Needed: 4,000 propellers a year for a light training quadcopter, each turning anticlockwise seen from above.
- Datum: the shaft's collar, 8 mm across, on which the propeller sits. Above it stands a right-hand M6 x 1 thread from 2 to 10 mm.
- It goes on and off by hand, many times, and its own drag must keep it tight.
- The next rotors' axes are 318 mm away and turn discs of the same size. All four together must stay within 620 mm square.
- Directly under the collar turns a motor 28 mm across, whose rim ends 0.4 mm below the datum.
- Lift is about 3 N in hover, with as little power as possible, 8.7 N at 9,600 rpm, and 11 N at most.
- The motor gives 0.15 N m at peak.
- Pupils break propellers often, so the piece must be cheap. Outdoors, up to 45 °C.

Hover power falls as the disc grows, and the 620 mm square would allow 300 mm. I stop at 238 mm, which leaves 80 mm between neighbouring discs and keeps 8.7 N of lift within the motor's 0.15 N m.

Cheap, alike and twisted blades mean moulding, in PA6-GF30 for stiffness. A moulded thread would wear, so the hub has room for a brass M6 insert, 8 x 10 mm.

The two blades have about 104 mm of pitch over their outer half, and less toward the hub. Their chord is widest, 28 mm, at a radius of 27, and they thin from 3.2 mm near the hub to 1.15 mm at the rounded tip. Where the blade leaves the hub, at radius 7, half of 11 N on a 73 mm lever gives about 40 MPa in bending, and the blade's centrifugal pull adds some 11. Fatigue is to be tested.

A trailing edge of 0.4 mm saves drag but does not fill in our moulds. The tail is moulded 1 mm thick and trimmed afterwards.

The part in FreeCAD (millimetres):

```python
"""Propeller CCW."""

import math

import FreeCAD as App
import Part
from FreeCAD import Vector

PROP_THREAD = 6
HUB = ((5.9, 0), (6.5, 3), (6.8, 6.5), (6.4, 10.5), (5.1, 14), (3.1, 16.3), (0, 16.8))
PROP_INSERT_D, PROP_INSERT_L, HUB_ROOM = 8, 10, 14
BLADE = ((5, 3, 3.4, 7.6, 4.6, 3.4, 1.2), (10, 5.4, 6.8, 8.5, 2.6, 3.2, 1.1), (17, 8, 12.3, 9.2, 0.1, 2.8, 1), (27, 9.5, 16.5, 9.5, -1.4, 2.5, 0.6),
         (37, 9.2, 15.3, 9.3, 0.3, 2.3, 0.4), (50, 8.2, 13.3, 9.2, 2.6, 2, 0.4), (70, 6.5, 10.6, 9.2, 5.1, 1.7, 0.4), (90, 5, 8, 9.4, 7, 1.4, 0.4),
         (110, 3.6, 5.8, 9.3, 7.9, 1.2, 0.4), (119, 2.6, 4.6, 9.2, 8.2, 1.15, 0.4))
BLADE_CAMBER, BLADE_STATIONS, TIP_ROUND = 0.04, 24, 4
BLADE_NOSE = (0.75, 1)  # half an ellipse, long and thick: the finest nose that fills
CREST, CHORD_STEPS = 1 / 3, [(k / 10) ** 2 for k in range(11)]  # shares of the chord: the thickest place, and points that crowd at the nose


def lathe(points):
    """A profile of (radius, z), revolved about z."""
    outline = Part.makePolygon([Vector(r, 0, z) for r, z in points + points[:1]])
    return Part.Face(outline).revolve(Vector(0, 0, 0), Vector(0, 0, 1), 360)


def blade_stations(count=BLADE_STATIONS):
    """The rows of BLADE at even steps of the radius, on a smooth curve through them."""
    rows = []
    for i in range(count):
        r = BLADE[0][0] + (BLADE[-1][0] - BLADE[0][0]) * i / (count - 1)
        k = min(sum(row[0] <= r for row in BLADE), len(BLADE) - 1) - 1
        before, a, b, after = (BLADE[min(max(j, 0), len(BLADE) - 1)] for j in range(k - 1, k + 3))
        step = b[0] - a[0]
        t = (r - a[0]) / step
        rows.append([(1 + 2 * t) * (1 - t) ** 2 * q + t * (1 - t) ** 2 * step * (u - p) / (b[0] - before[0]) + t * t * (3 - 2 * t) * u
                     + t * t * (t - 1) * step * (v - q) / (after[0] - a[0]) for p, q, u, v in zip(before, a, b, after)])
    return rows


def aerofoil(row, side):
    """Points from the round nose to the trailing edge: side 1 is the back, -1 the face and 0 the middle."""
    r, ahead, behind, lead, trail, thickness, land = row
    chord, points = ahead + behind, []
    for t in CHORD_STEPS:
        nose = BLADE_NOSE[1] * math.sqrt(1 - max(0, 1 - chord * t / BLADE_NOSE[0]) ** 2) * (t < CREST)
        depth = max((thickness - land * CREST) * 2.6 * math.sqrt(t) * (1 - t) + land * t, nose)
        middle = lead + (trail - lead) * t + BLADE_CAMBER * chord * 4 * t * (1 - t)
        points.append(Vector(r, ahead - chord * t, middle + side * depth / 2))
    return points


def blade():
    tip, ahead, behind = BLADE[-1][:3]
    sections = []
    for row in blade_stations():
        back, face = aerofoil(row, 1), aerofoil(row, -1)
        curve = Part.BSplineCurve()
        curve.interpolate(Points=back[::-1] + face[1:], Parameters=[float(k) for k in range(2 * len(back) - 1)])
        sections.append(Part.Wire([curve.toShape(), Part.LineSegment(face[-1], back[-1]).toShape()]))
    foil = Part.makeLoft(sections, True, False, False, 8)
    # Round tip
    width = ahead + behind + 1.6
    inside = Part.makeBox(20, width, 20, Vector(tip - 20.1, (ahead - behind - width) / 2, -5))
    inside = inside.makeFillet(TIP_ROUND, [e for e in inside.Edges if e.BoundBox.ZLength > 19])
    waste = Part.makeBox(6, 20, 20, Vector(tip - 4, -10, -5)).cut(inside)
    return foil.cut(waste)


def two_blades():
    """The anticlockwise propeller."""
    points = [Vector(r, 0, z) for r, z in HUB]
    curve = Part.BSplineCurve()
    curve.interpolate(Points=points, InitialTangent=Vector(0.3, 0, 1), FinalTangent=Vector(-1, 0, 0))
    axis = Part.LineSegment(points[-1], Vector(0, 0, 0)).toShape()
    base = Part.LineSegment(Vector(0, 0, 0), points[0]).toShape()
    hub = Part.Face(Part.Wire([curve.toShape(), axis, base])).revolve(Vector(0, 0, 0), Vector(0, 0, 1), 360)
    foil = blade()
    propeller = hub.multiFuse([foil, foil.rotated(Vector(0, 0, 0), Vector(0, 0, 1), 180)])
    # Room of the knurled insert, which stands on a pin in the mould; the pin's end cores the crown
    seat, pin = PROP_INSERT_D / 2, PROP_THREAD / 2
    return propeller.cut(lathe([(0, 0), (seat, 0), (seat, PROP_INSERT_L), (pin, PROP_INSERT_L), (pin - 0.1, HUB_ROOM - 2), (1.5, HUB_ROOM), (0, HUB_ROOM)]))


result = two_blades()
Part.show(result)
```
